- A right-handed propeller for a ducted thruster on an underwater drone that travels at up to 2 m/s. It runs both ways.
- Datum: the duct's mouth, on the axis; distances run inward.
- Duct: bore about 117 mm. Three struts stand behind the propeller, 33 mm in at the blade tips.
- Shaft: 8 mm, ending at 9.5 mm. A 3 x 16 mm cross pin at 32.5 mm drives the propeller.
- A 16 mm spinner clamps it from the front at 9 mm; a fixed bearing housing begins at 36 mm.
- Load: 85 N and 1.3 N m at 3,000 rpm; 2.8 N m when jammed.
- Sea water with silt, and now and then a rope.
- 240 a year.

At 240 a year, twisted blades are cheaper moulded than milled, and glass-filled nylon doesn't corrode. The 95 mm pitch gives 50 x 0.095 = 4.75 m/s at full speed, well above the 2 m/s of travel.

Three blades reach 56.5 mm radius, about 2 mm from the duct. They widen towards the tip, because the duct limits flow round it. Both faces are equal arcs, so reverse works like ahead. The edges are 0.9 mm thick and round, so that they fill in the mould and don't cut.

The root sees most stress. Thrust and torque bend each blade with about 0.73 N m flatwise. Its section there, 22 x 4.5 mm, has about 35 mm³, so the stress is 21 MPa, under a wet fatigue limit near 30. A 1.5 mm fillet softens the corner.

A slot across the hub's rear takes the pin. When jammed, 2.8 N m presses on it with 233 N a side, about 20 MPa. The hub is straight, 16 mm all along. The mould parts along the blades' edges, so beside them each half reaches past the hub's middle, and would catch by about 0.1 mm on a hub that tapered both ways from there. The straight one needs no taper, as the nylon shrinks clear of the steel.

CAD program (build123d, mm):

```python
"""Propeller right."""

import math
from functools import cache
from build123d import *

DUCT_L = 58
PROP_R = 56.5
PROP_PITCH = 95
HUB_D = 16  # straight, as the mould parts along the blades' edges
HUB_Z = (9, 35)
BLADE = [(6, 21, 4.6), (14, 26, 4.4), (26, 37, 3.6), (42, 48, 2.8), (58, 50, 2.2)]  # radius, chord, thickness
BLADE_EDGE, BLADE_Z, BLADE_FILLET = 0.9, 21, 1.5  # full thrust bends the tips 0.8 mm; they clear the struts by 4.5
PIN_D = 3
PIN_Z = 32.5
PROP_SHAFT_D = 8
UP, DOWN = (Align.CENTER, Align.CENTER, Align.MIN), (Align.CENTER, Align.CENTER, Align.MAX)
SIDES = (1, -1)  # the two faces of a blade


def outline(*corners):
    """A closed sketch through corners (u, v); a third number rounds the corner, or chamfers it if negative."""
    with BuildSketch() as sketch:
        with BuildLine():
            Polyline(*[c[:2] for c in corners], close=True)
        make_face()
        for u, v, size in (c for c in corners if len(c) == 3):
            corner = sketch.vertices().sort_by_distance((u, v, 0))[0]
            fillet(corner, size) if size > 0 else chamfer(corner, -size)
    return sketch.sketch


def section(*corners):
    """Half the section of a round piece, in (radius, z)."""
    return Plane.XZ * outline(*corners)


def drilled(d, depth):
    Cylinder(d / 2, depth, align=DOWN, mode=Mode.SUBTRACT)


def blade_section(chord, thick):
    """Two arcs, joined by round edges that fill well and don't cut."""
    end, edge = (chord - BLADE_EDGE) / 2, BLADE_EDGE / 2
    with BuildSketch() as shape:
        with BuildLine():
            for s in SIDES:
                flank = ThreePointArc((-s * end, s * edge), (0, s * thick / 2), (s * end, s * edge))
                TangentArc(flank @ 1, (s * end, -s * edge), tangent=flank % 1)
        make_face()
    return shape.sketch


@cache
def blade_plane(radius):
    return Plane((-radius, 0, BLADE_Z), (0, -1, 0), (-1, 0, 0))


def blade_angle(radius):
    return math.degrees(math.atan2(PROP_PITCH, 2 * math.pi * radius))


@cache
def make_propeller_right():
    with BuildPart() as blade:
        for radius, chord, thick in BLADE:
            with BuildSketch(blade_plane(radius)):
                add(blade_section(chord, thick), rotation=blade_angle(radius))
        loft()
        Cylinder(PROP_R, DUCT_L, align=UP, mode=Mode.INTERSECT)
    with BuildPart() as propeller:
        revolve(section((0, HUB_Z[0]), (HUB_D / 2, HUB_Z[0]), (HUB_D / 2, HUB_Z[1]), (0, HUB_Z[1])), Axis.Z)
        with PolarLocations(0, 3):
            add(blade.part)
        roots = [e for e in propeller.edges() if e.geom_type not in (GeomType.CIRCLE, GeomType.LINE) and abs(math.hypot(e.center().X, e.center().Y) - HUB_D / 2) < 1]
        fillet(roots, BLADE_FILLET)
        with Locations((0, 0, HUB_Z[1])):
            drilled(PROP_SHAFT_D + 0.2, HUB_Z[1])
            Box(PIN_D + 0.2, HUB_D + 4, HUB_Z[1] - PIN_Z + PIN_D / 2, align=DOWN, mode=Mode.SUBTRACT)  # for the drive pin
    return propeller.part


result = make_propeller_right()
```
